One side stalk of a daffodil candlestick ends in a flower that hasn't opened yet. This part is that closed flower.

- It goes on the end of a 3 mm steel wire, entering at the centre of its base, and is welded there. The wire's last 7 mm are straight, and 6 mm of them go into the bud.
- Two thin steel sepals are laid on its skin from opposite sides and tacked. The skin must be smooth, and without hollows that they would bridge.
- It should be about 25 mm long, to suit a blossom 68 mm across on the other side.
- People dust round it: 3 N on the tip, and nothing that pricks.
- It is painted with the rest and lives indoors.
- Make 2,000 a year.

Turning the bud from solid S235 bar gives one piece with no seam to dress, and enough metal to weld to. Two pressed halves would need a tool and a joint for the same look.

The profile swells from a 4.4 mm base to 13.3 mm across, about 9 mm up, and narrows to the tip at 25 mm. Curves of 7 and 21 mm radius blend it, always bulging outward, so a sepal formed to the same line lies flat on it. The tip is left 2 mm across instead of pointed.

A hole 3.1 mm across and 6 mm deep takes the wire with 0.1 mm of play and stops it at the right depth. The narrow base leaves a 0.65 mm ring round the hole, so bud and wire run into each other with only a small weld.

CAD program (FreeCAD, mm):

```python
"""Bud."""

import math

import FreeCAD as App
import Part
from FreeCAD import Vector

TIP_R = 1  # of the tip's flat end, left blunt so that it doesn't prick
SEAM = 0.1
WIRE_D = 3
BUD_LINE, BUD_BENDS = [(2.2, 0), (6, 2.2), (7.2, 13.5), (TIP_R, 25)], [7, 21]
BUD_GRIP = 6

line = [Vector(x, 0, z) for x, z in BUD_LINE]
edges = []
start = line[0]
for before, corner, after, radius in zip(line, line[1:], line[2:], BUD_BENDS):
    back = (before - corner).normalize()
    ahead = (after - corner).normalize()
    inward = (back + ahead).normalize()
    half = back.getAngle(ahead) / 2
    reach = radius / math.tan(half)  # from the corner to where the bend begins and ends
    bend_start = corner + back * reach
    bend_middle = corner + inward * (radius / math.sin(half) - radius)
    bend_end = corner + ahead * reach
    edges.append(Part.LineSegment(start, bend_start).toShape())
    edges.append(Part.Arc(bend_start, bend_middle, bend_end).toShape())
    start = bend_end
edges += Part.makePolygon([start, line[-1], Vector(0, 0, line[-1].z), Vector(0, 0, 0), line[0]]).Edges
profile = Part.Face(Part.Wire(edges))

bud = profile.revolve(Vector(0, 0, 0), Vector(0, 0, 1), 360)
bud = bud.cut(Part.makeCylinder((WIRE_D + SEAM) / 2, BUD_GRIP))

result = bud
Part.show(result)
```
